A bag drawer in a household dock is held shut by magnets, and a finger reaching into the parking bay below must push it open with this part. It takes 19 N to part the magnets, and the drawer should move at least 12 mm.

Take the rear end of the slot in the bay's roof as datum. The slot is 80.6 mm wide and runs 19 mm forward; the drawer's slightly bowed inner face is 43.5 mm forward at the middle. Two rails, 25 mm either side of the middle, run from 7 to 69 mm behind the datum, with a ceiling 3.5 mm above their tops. The finger hollow's roof is 13 mm below the rail tops, and the space in it is clear to 40 mm below them. The yearly need is 200,000, in dusty, sometimes damp air.

One moulding can be both pusher and finger pull: a flat bar on the rails with a tab hanging through the slot. Acetal slides on the plastic rails without grease and doesn't mind damp.

The bar is 80 mm wide, 109.5 mm long and 3 mm thick, which leaves 0.5 mm under the ceiling. Its front end stops 1 mm short of the drawer at the middle. The tab is 3 mm thick in a 19 mm slot, so the slot's ends stop it after 16 mm and the drawer moves at least 15 mm.

The tab reaches 23 mm below the rails, which puts 10 mm of it below the hollow's roof for a fingertip. With 19 N at its tip, the root sees 6 × 19 × 23 / (80 × 3²) = 3.6 MPa. The full width keeps that low, and lets the finger pull anywhere along it. The tab tapers by 0.6° for the mould.

The model, in build123d:

```python
"""Drawer release. A finger pulls its tab, which hangs in a hollow of the bay's roof, and its bar pushes the drawer off its magnets.

The datum, the rear end of the slot, is at y = -7, and the rail tops are at z = 164; forward is -y and up is +z."""

from math import hypot
from build123d import *

RIB_DRAFT = 0.6
DOCK_WALL = 3.5
FRONT_Y = -54
DRAWER_Z0 = 164
RELEASE_W = 80
RELEASE_T = 3
RELEASE_BACK_Y = 60
RELEASE_TAB_Y = -7
RELEASE_TAB_Z = 141


def rounded(face, corners):
    for x, y, r in corners:
        if r:
            face = face.fillet_2d(r, [min(face.vertices(), key=lambda v: hypot(v.X - x, v.Y - y))])
    return face


def poly(*corners):
    """A polygon; a corner's third number is its radius."""
    return rounded(Face(Wire.make_polygon([c[:2] for c in corners])), [c for c in corners if len(c) > 2])


def rect(x0, x1, y0, y1, r=0):
    return poly((x0, y0, r), (x1, y0, r), (x1, y1, r), (x0, y1, r))


def square_to(axis, at):
    return {"x": Plane.YZ.offset(at), "y": Plane.XZ.offset(-at), "z": Plane.XY.offset(at)}[axis]


def prism(outline, start, end, draft=0, axis="z"):
    """The outline, drawn at start, extruded to end; it narrows on the way by the draft."""
    plane, way = square_to(axis, start), Vector(*[(end - start) * (axis == a) for a in "xyz"])
    solid = Solid.extrude(outline.moved(plane.location), way)
    sides = [f for f in solid.faces() if not f.is_planar or abs(f.normal_at().dot(plane.z_dir)) < 0.5]
    return solid.draft(sides, Plane(plane.origin, z_dir=way), draft) if draft else solid


def listed(things):
    return things if isinstance(things, list) else [things]


def pad(outlines, start, end, draft=0, axis="z"):
    add([prism(o, start, end, draft, axis) for o in listed(outlines)])


with BuildPart() as p:
    pad(rect(-RELEASE_W / 2, RELEASE_W / 2, FRONT_Y + DOCK_WALL + 1, RELEASE_BACK_Y, 3), DRAWER_Z0, DRAWER_Z0 + RELEASE_T)
    pad(rect(-RELEASE_W / 2, RELEASE_W / 2, RELEASE_TAB_Y - RELEASE_T, RELEASE_TAB_Y, 1), DRAWER_Z0, RELEASE_TAB_Z, RIB_DRAFT)

result = p.part
```
